A quadcopter's battery lead is soldered to a circuit board, and a tug on it must not reach the joints. This part takes the tug, and also steadies a capacitor. Datum: centre of the frame's top face, rear toward +y, z up, in mm.
- Two M2 screws rise at (±10, 10). Washers rest on the part there at z = 3.6.
- The part lies on the frame, which ends at about y = 17 on the centre line. In front of the part, leads 1.6 thick rise through the frame to the board and reach back to y = 7.5 at x = ±4.
- The board lies from z = 4 to 5.2 and ends at y = 13.5. Solder joints project 0.6 below it.
- The lead is two 2.3 wires at x = 0.2 and 4.5, lying at the level of the board's top.
- A cable tie, 2.5 × 1, grips them at y = 29.5.
- The capacitor, 6.3 across, lies along y from 14.5 to 25.5, its axis at x = −5, z = 6.2.
- Pull: 40 N toward +y at the tie.
- Quantity: 300 a year.

The pull has to travel from the tie to the two screws without touching the board. A saddle 6.6 mm wide and 5.2 mm high carries the wires level with the board's top, so they run straight off their pads. The tie passes through a tunnel of 2.9 × 1.4 mm in the saddle and can't slide along it.

A 2.4 mm plate joins the saddle to two 5.5 mm posts, 3.6 mm high, that also serve as the board's lowest rear spacers. The plate stays 1.6 mm below the board and so clears the joints. The hardest-worked section is the 4 × 2.4 mm bar beside the post nearer the lead: 25 N × 4.35 mm gives about 17 MPa. The pull also acts above the plate and tips it, which adds about as much again, so the part is to be pull-tested.

A cradle 3.5 mm long, hollowed 0.1 mm larger in radius than the capacitor, beds it for bonding. The part prints on its sole; the tunnel's roof is a short bridge.

CAD program (OpenSCAD, mm):

```openscad
// Lead anchor.

$fn = 96;
eps = 0.01;

M2_PRINTED = 2.4;
LEAD_IN = 0.3;
STACK_PITCH = 20;  // standard 20 x 20 mm board pattern, M2
SPACER_D = 5.5;
SPACER_H = 4;
RETAINER_T = 0.4;
POST_H = SPACER_H - RETAINER_T;
POWER_T = 1.2;
POWER_Z = SPACER_H;
MAIN_PADS = [[0.2, 10.8], [4.5, 10.8]];  // plus, minus
CAP_AT = [-5, 11.4];
CAP_D = 6.3;
CAP_RISE = 1;
MAIN_WIRE = 2.3;
ANCHOR_T = 2.4;
ANCHOR_REAR = 23;
CRADLE_L = 3.5;
CRADLE_W = 5.4;
CRADLE_H = 4.4;
SADDLE_X = (MAIN_PADS[0][0] + MAIN_PADS[1][0]) / 2;
SADDLE_W = MAIN_PADS[1][0] - MAIN_PADS[0][0] + MAIN_WIRE;
SADDLE_FRONT = 14;
SADDLE_REAR = 33;
TIE_Y = 29.5;
TIE_W = 2.5;
TIE_T = 1;
TIE_PLAY = 0.4;

left = CAP_AT[0] - CRADLE_W / 2;
right = SADDLE_X + SADDLE_W / 2;
front = STACK_PITCH / 2;

module plate() {
    linear_extrude(ANCHOR_T) {
        translate([0, front])
            square([STACK_PITCH, SPACER_D - 1.5], center = true);
        translate([left, front])
            square([right - left, ANCHOR_REAR - front]);
    }
}

// saddle under the lead, with a tunnel for the tie
module saddle() {
    difference() {
        translate([SADDLE_X - SADDLE_W / 2, SADDLE_FRONT, 0])
            cube([SADDLE_W, SADDLE_REAR - SADDLE_FRONT, POWER_Z + POWER_T]);
        translate([SADDLE_X - SADDLE_W / 2 - eps, TIE_Y - (TIE_W + TIE_PLAY) / 2, ANCHOR_T])
            cube([SADDLE_W + 2 * eps, TIE_W + TIE_PLAY, TIE_T + TIE_PLAY]);
    }
}

// the capacitor's cradle
module cradle() {
    translate([CAP_AT[0], ANCHOR_REAR, 0])
        rotate([90, 0, 0])
            linear_extrude(CRADLE_L)
                difference() {
                    translate([-CRADLE_W / 2, 0])
                        square([CRADLE_W, CRADLE_H]);
                    translate([0, POWER_Z + POWER_T + CAP_RISE])
                        circle(CAP_D / 2 + 0.1);
                }
}

// M2 hole, countersunk from below
module post_hole() {
    translate([0, 0, -eps]) {
        cylinder(r = M2_PRINTED / 2, h = POST_H + 2 * eps);
        cylinder(r1 = M2_PRINTED / 2 + LEAD_IN + eps, r2 = M2_PRINTED / 2, h = LEAD_IN + eps);
    }
}

difference() {
    union() {
        plate();
        saddle();
        cradle();
        // its two posts are the stack's lowest rear spacers
        for (x = [-1, 1])
            translate([x * STACK_PITCH / 2, STACK_PITCH / 2, 0])
                cylinder(d = SPACER_D, h = POST_H);
    }
    for (x = [-1, 1])
        translate([x * STACK_PITCH / 2, STACK_PITCH / 2, 0])
            post_hole();
}
```
